Design the pipe that turns hot spent gas, a few mbar below room pressure and carrying silica powder, from a stainless hood on our CVD gas head toward the front.

Heights count from the chamber rim. The hood's flat top lies at 94.5 mm, with a 46 mm hole on the pipe's upright axis. At the other end sits a bought stainless KF50 flange, its face 116 mm ahead of that axis and its centre at 242.5 mm. Its socket is 50.2 mm wide and ends 5 mm behind the face, at a shoulder with a 46 mm bore.

A lifting lug, 24 mm wide and 47 mm high, stands on the hood and touches the pipe's side 25 mm from the axis. It is joined to the pipe across its top and carries 200 N upward.

Stay below 310 mm. Make 200 a year.

Both ends are round, 46 mm inside, and at right angles, so a single bent tube joins them. It needs no seam inside the turn where powder could lodge. The material is 304, which welds to the hood and the flange.

Tube of 50 × 2 mm slips into the flange's socket with 0.1 mm all round, and its bore runs flush with both neighbours.

The bend radius is 75 mm, 1.5 diameters, made over a mandrel so that the tube stays round. The outside of the bend thins to about 2 × 75 / 100 = 1.5 mm, ample for a few mbar.

That radius leaves 73 mm of straight tube above the hood. The lug is 47 mm high, so its weld lies on straight wall, below the bend. The front leg keeps 36 mm of straight, which lets the flange slide on square. That is too short for the bender's clamp, which wants about two diameters, 100 mm, so the tube is bent over-long and both legs are cut to length afterwards. The tube's top reaches 267.5 mm above the rim.

The model, in build123d:

```python
"""Elbow. Its upright axis is x = y = 0, the front is -y, and z = 0 lies 209.5 mm below the chamber rim."""

from build123d import *

HOOD_TOP = 304
ELBOW_D, ELBOW_WALL, ELBOW_R = 50, 2, 75  # metric stock for 2 inch tube
OUTLET_Y = -116
OUTLET_Z = 452
KF_SEAT = 5
ELBOW_PATH = [(0, 0, HOOD_TOP), (0, 0, OUTLET_Z), (0, OUTLET_Y + KF_SEAT, OUTLET_Z)]
path = ELBOW_PATH
d = ELBOW_D
wall = ELBOW_WALL
radius = ELBOW_R

with BuildPart() as bent:
    with BuildLine() as middle:
        FilletPolyline(*path, radius=radius)
    with BuildSketch(Plane(path[0], z_dir=Vector(path[1]) - Vector(path[0]))):
        Circle(d / 2)
        Circle(d / 2 - wall, mode=Mode.SUBTRACT)
    sweep(path=middle.wire())

result = bent.part
```
